Closure for the filler neck of a robot's clean-water tank.

- The neck is plastic, 114 mm outside with a 94 mm opening, and stands 21 mm above the steel plate round it. Its outer top edge is rounded to a radius of 7 mm.
- Cleaners take the closure off and put it back at every manual filling, often with wet gloves.
- Water is pumped from the tank at up to 1.5 L/min, and air must be able to follow it.
- It must stay on and keep the water from slopping out when the robot brakes or takes a ramp.
- Water with floor detergent; indoors.
- Needed: 1,000 a year.

The neck is plain, with no thread, so the closure has to grip by itself. A rubber cup does that in one piece. EPDM stands water and detergent, and compression moulding suits a simple thick shape at this volume.

The skirt's bore is 111.6 mm at its mouth, 2.4 mm under the neck. It stretches about 2 % to go on, which holds it and seals it. The skirt is 15 mm deep, of which the lower 8 mm grip the neck below its rounded edge. It stops 6 mm above the plate, so fingertips get under its edge.

A tab 30 mm wide stands out 14 mm at the skirt's foot. Pulled upward, it peels the rubber off the neck from one side, even with wet gloves.

The top is 3 mm thick, with one 3 mm hole in the middle. At 1.5 L/min the air passes it at about 3.5 m/s, a pressure drop of some 20 Pa. A hole that small lets little water slop out.

CAD program (CadQuery, mm):

```python
"""Vented cap. Its origin is the middle of the neck's rim, 21 mm above the plate, with z up."""

import cadquery as cq

NECK_D = 114
CAP_SKIRT = 15
CAP_STRETCH = 2.4

TOP = 3
OPENING = 3

# A rubber cap with a tab, which is stretched over a neck.
cup = (
    cq.Workplane("XY", origin=(0, 0, -CAP_SKIRT))
    .circle(NECK_D / 2 + 3)
    .extrude(CAP_SKIRT + TOP, taper=1)
)

tab = (
    cq.Workplane("XY", origin=(0, -NECK_D / 2 - 6, -CAP_SKIRT))
    .placeSketch(cq.Sketch().rect(30, 22).vertices().fillet(6))
    .extrude(3, taper=1)
)

room = (
    cq.Workplane("XY", origin=(0, 0, -CAP_SKIRT - 1))
    .circle((NECK_D - CAP_STRETCH) / 2)
    .extrude(CAP_SKIRT + 1, taper=0.6)
)

vent = cq.Workplane("XY", origin=(0, 0, -1)).circle(OPENING / 2).extrude(TOP + 2)

result = cup.union(tab).cut(room).cut(vent)
```
